This part closes the top of a double-insulated 1,500 W motor and lets its cooling air in. Datum: the seam with the motor housing, and the motor axis.

- The housing's rim is 44 mm in radius, with blind fixing bosses at (−30.5, ±33.5) and (36, 0) for 4.8 x 25 screws, 15 mm deep.
- Brush bosses, 27.7 mm across, stick out on both ±y sides, centred 0.5 mm below the seam.
- Inside, a live-side heat sink reaches from +3.5 to +35.5, between x = −36 and 30 and y = ±23. Toward −x it narrows, from y = ±23 at x = −22 to ±13 at x = −31; beyond x = 25 it is open between y = ±8. The tray under it, from +23.5 to +33.5, lies between x = −32 and 26 and y = ±29.5, its corners toward −x cut off from (−21, ±29.5) to (−32, ±19). A screw end at (−12, 9) reaches +40.2.

Air must sweep the sink's front and rear. Fingers must not reach in, and no screw a user can touch may end in the space inside. Sites are dusty, up to 40 °C. 3,000 a year.

Insulation, slots and a domed shape make this a moulding, in flame-retardant PA6-GF30 with a 2.5 mm wall.

The dome rises 45.5 mm above the seam, which leaves about 1.5 mm over the highest screw end. Eleven slots, 2.6 mm wide at the foot, let the air in: seven in front and four behind, opposite the ends of the heat sink. They start 7.5 mm above the seam and run up over the shoulder, so blades in the cavity can form them without slides.

The three screws sit in pockets sunk into the dome, with their heads 10.5 mm above the seam. A 25 mm screw then reaches 14.5 mm into its blind boss. Solid plastic surrounds each shank, so the screws stay apart from the live space. The rim is cut away round both brush bosses with 0.3 mm of clearance, and the dome swells there to blend into them.

CAD program (CadQuery, mm):

```python
"""Motor cover, drawn about the motor axis; z = 0 lies 258.5 below the seam."""

import cadquery as cq
from math import copysign, radians, tan

SCREW_HOLE = 5.3
SEAM_Z = 258.5
SEAM_R = 44
BRUSH_Z = 258
BRUSH_BOSS = 27.7
COVER_SCREWS, COVER_SEAT, COVER_TOP, COVER_WALL = [(-30.5, -33.5), (-30.5, 33.5), (36, 0)], 269, 304, 2.5
VENTS, VENT_W, VENT_Z = [156, 164, 172, 180, 188, 196, 204, -24, -16, 16, 24], 2.6, 266


def prism(x, y, w, h, r, z0, z1, taper=1):
    """A rounded oblong at z0 that narrows by its taper on the way to z1."""
    outline = cq.Sketch().rect(w, h).vertices().fillet(r)
    return cq.Workplane("XY", origin=(x, y, z0)).placeSketch(outline).extrude(z1 - z0, taper=taper)


def peg(d, z0, z1, taper=1, at=(0, 0)):
    """A cone of diameter d at z0 that narrows by its taper on the way to z1."""
    return (
        cq.Workplane("XZ", origin=(*at, 0))
        .polyline([(0, z0), (d / 2, z0), (d / 2 - abs(z1 - z0) * tan(radians(taper)), z1), (0, z1)])
        .close()
        .revolve(360, (0, 0, 0), (0, 1, 0))
    )


def cap(points, r, x=0):
    """A solid about z, through (radius, z), with its upper rim rounded."""
    outline = cq.Sketch().polygon([*points, points[0]]).vertices(">>Y[-2]").fillet(r)
    return cq.Workplane("XZ", origin=(x, 0, 0)).placeSketch(outline).revolve(360, (0, 0, 0), (0, 1, 0))


def cover_dome(inset=0):
    foot, screw = SEAM_Z - bool(inset), 5.3 + inset
    dome = cap([(0, foot), (SEAM_R - inset, foot), (42.8 - inset, 298 - inset), (0, 299 - inset)], 11 - inset)
    dome = dome.union(
        cap([(0, 280), (36.8 - inset, 280), (36 - inset, COVER_TOP - 2 - inset), (0, COVER_TOP - inset)], 6 - inset, x=5.5)
    )
    for at in COVER_SCREWS[:2]:
        dome = dome.cut(peg(2 * screw, COVER_SEAT - inset, 306, -1, at))
    return dome.cut(
        prism(COVER_SCREWS[2][0] + 10, 0, 20 + 2 * screw, 2 * screw, screw - 0.1, COVER_SEAT - inset, 306, -1)
    )


def make_motor_cover():
    cover = cover_dome()
    above_seam = cq.Workplane("XY", origin=(0, 0, SEAM_Z)).circle(50).extrude(290 - SEAM_Z)
    for side in (-1, 1):
        # blend to the brush boss
        blend = (
            cq.Workplane("XY", origin=(0, 0, BRUSH_Z))
            .polyline([(0, side * 36), (24, side * 36), (15.2, side * 44.8), (0, side * 45)])
            .close()
            .revolve(360, (0, 0, 0), (0, 1, 0))
            .intersect(above_seam)
        )
        cover = cover.union(blend)
    cover = cover.cut(cover_dome(COVER_WALL))

    for x, y in COVER_SCREWS[:2]:
        boss = prism(x, copysign(32.5, y), 10.2, 12, 3, SEAM_Z, COVER_SEAT, 1)
        cover = cover.union(boss.cut(peg(79.5, SEAM_Z, COVER_SEAT, 1)))
    cover = cover.union(prism(37.3, 0, 11.5, 9.6, 4, SEAM_Z, COVER_SEAT - 1, -1))
    for at in COVER_SCREWS:
        cover = cover.cut(peg(SCREW_HOLE, COVER_SEAT, SEAM_Z, -1, at))

    brush_bore = cq.Workplane("XZ", origin=(0, 0, BRUSH_Z)).circle((BRUSH_BOSS + 0.6) / 2).extrude(60, both=True)
    cover = cover.cut(brush_bore)

    vent = prism(44, 0, 13, VENT_W, 1.2, VENT_Z, 306, -0.5)
    for angle in VENTS:
        cover = cover.cut(vent.rotate((0, 0, 0), (0, 0, 1), angle))
    return cover


result = make_motor_cover()
```
